This gear works the gate that releases one treat from a toy. Each full turn must pull a rod out by 5 mm gently, then let it snap back.

Datum: shaft axis, with z = 0 on the gear's face away from the rod.

- Shaft: 2 mm steel, turning with the gear, with a knurl 2.08 mm over its crests from about z = 0 to 2.6 mm.
- Driver: a 10-tooth pinion, module 0.5, 20 degrees, profile shift +0.25, 11.5 mm away, from z = -1.2 to 2.7 mm. The gear needs 36 teeth.
- Rod: its near face is at z = 5.5 mm. It carries a round peg, 3 mm across, reaching down to z = 2.9 mm. The peg moves on a straight line through the axis. Its centre is 4.5 mm from the axis at rest.

The rod pulls back with up to 3 N. A turn takes about 2 s, clockwise seen from the rod. Between uses, friction may drag the gear backward, and this must not move the rod. Grease is present. Make 100,000 a year.

Gear and cam are one acetal moulding, so the drive torque never has to pass through the press fit on the shaft. The 1.94 mm bore bites on the knurl.

The cam starts at 3 mm radius and rises 5 mm over 275 degrees with a smooth start and end. At its steepest it climbs 1.64 mm per radian, so 3 N asks for about 5 mN m plus friction. A short dwell at the top follows.

The step needs more care than the rise. I set its face parallel to a radius but 1.5 mm to one side, which is the peg's own radius. When that radius lines up with the peg's path, the peg drops straight in along the face. If the gear is later dragged backward, the same face meets the side of the peg and pushes square to the rod's travel, so it stops the gear without moving the rod.

The teeth are 2.5 mm wide and the cam adds 2.8 mm, which leaves 0.2 mm to the rod. A recess 1.5 mm deep in the far face thins the section under the cam.

The part in CadQuery (millimetres):

```python
"""Cam gear. A snail that rises counter-clockwise. Its step shuts the gate and, lying along the rod, holds the cam while the toy walks."""

import math
import cadquery as cq


def polar(distance, angle):
    """The point that lies so far from the centre, at that angle counter-clockwise from x."""
    return distance * math.cos(math.radians(angle)), distance * math.sin(math.radians(angle))


MODULE, PRESSURE, SHIFT, THINNING = 0.5, 20, -0.25, 0.04
BIG_WHEEL = 36
GEAR_W = 2.5
TIGHT_BORE = 1.94
CAM_BASE, CAM_LIFT, CAM_W, CAM_RISE, CAM_STEP = 3, 5, 2.8, (25, 300), 330
ROD_PEG = 3


def turned(profile):
    """The solid of a profile of (radius, height) about the z axis."""
    return cq.Workplane("XZ").polyline(profile).close().revolve(360, (0, 0, 0), (0, 1, 0))


def involute(angle):
    return math.tan(angle) - angle


def gear_outline(teeth):
    pitch, pressure = MODULE * teeth / 2, math.radians(PRESSURE)
    base, root, tip = pitch * math.cos(pressure), pitch + (SHIFT - 1.25) * MODULE, pitch + (1 + SHIFT) * MODULE
    middle = (MODULE * (math.pi / 2 + 2 * SHIFT * math.tan(pressure)) - THINNING) / (2 * pitch) + involute(pressure)
    radii = [base, 0.65 * base + 0.35 * tip, tip]
    low, mid, high = [math.degrees(middle - involute(math.acos(min(base / r, 1)))) for r in radii]
    outline = cq.Workplane("XY").moveTo(*polar(root, -low))
    for k in range(teeth):
        turn = 360 * k / teeth
        outline = (
            outline.lineTo(*polar(base, turn - low))
            .threePointArc(polar(radii[1], turn - mid), polar(tip, turn - high))
            .lineTo(*polar(tip, turn + high))
            .threePointArc(polar(radii[1], turn + mid), polar(base, turn + low))
            .lineTo(*polar(root, turn + low))
            .lineTo(*polar(root, turn + 360 / teeth - low))
        )
    return outline.close()


def dish(count, z0, z1, hub_d):
    """The recess between a wheel's hub and its rim."""
    rim = MODULE * count / 2 - 2
    return turned([(hub_d / 2, z0), (rim, z0), (rim - 0.1, z1), (hub_d / 2 + 0.1, z1)])


def bore(z0, z1, d):
    """A bore with a lead-in at each end."""
    return turned([(0, z0), (d / 2 + 0.25, z0), (d / 2, z0 + 0.3), (d / 2, z1 - 0.3), (d / 2 + 0.25, z1), (0, z1)])


start, end = CAM_RISE
rise = [polar(CAM_BASE + CAM_LIFT * (1 - math.cos(math.pi * k / 24)) / 2, start + (end - start) * k / 24) for k in range(25)]
undercut = math.degrees(math.asin(ROD_PEG / 2 / CAM_BASE) - math.asin(ROD_PEG / 2 / (CAM_BASE + CAM_LIFT)))
top, foot = polar(CAM_BASE + CAM_LIFT, CAM_STEP), polar(CAM_BASE, CAM_STEP - undercut)

cam = (
    cq.Workplane("XY", origin=(0, 0, GEAR_W))
    .spline(rise)
    .threePointArc(polar(CAM_BASE + CAM_LIFT, (end + CAM_STEP) / 2), top)
    .lineTo(*foot)
    .threePointArc(polar(CAM_BASE, (CAM_STEP - undercut + start + 360) / 2), rise[0])
    .close()
    .extrude(CAM_W)
)

result = (
    gear_outline(BIG_WHEEL)
    .extrude(GEAR_W)
    .union(cam)
    .cut(dish(BIG_WHEEL, 0, 1.5, 4.4))
    .cut(bore(0, GEAR_W + CAM_W, TIGHT_BORE))
)
```
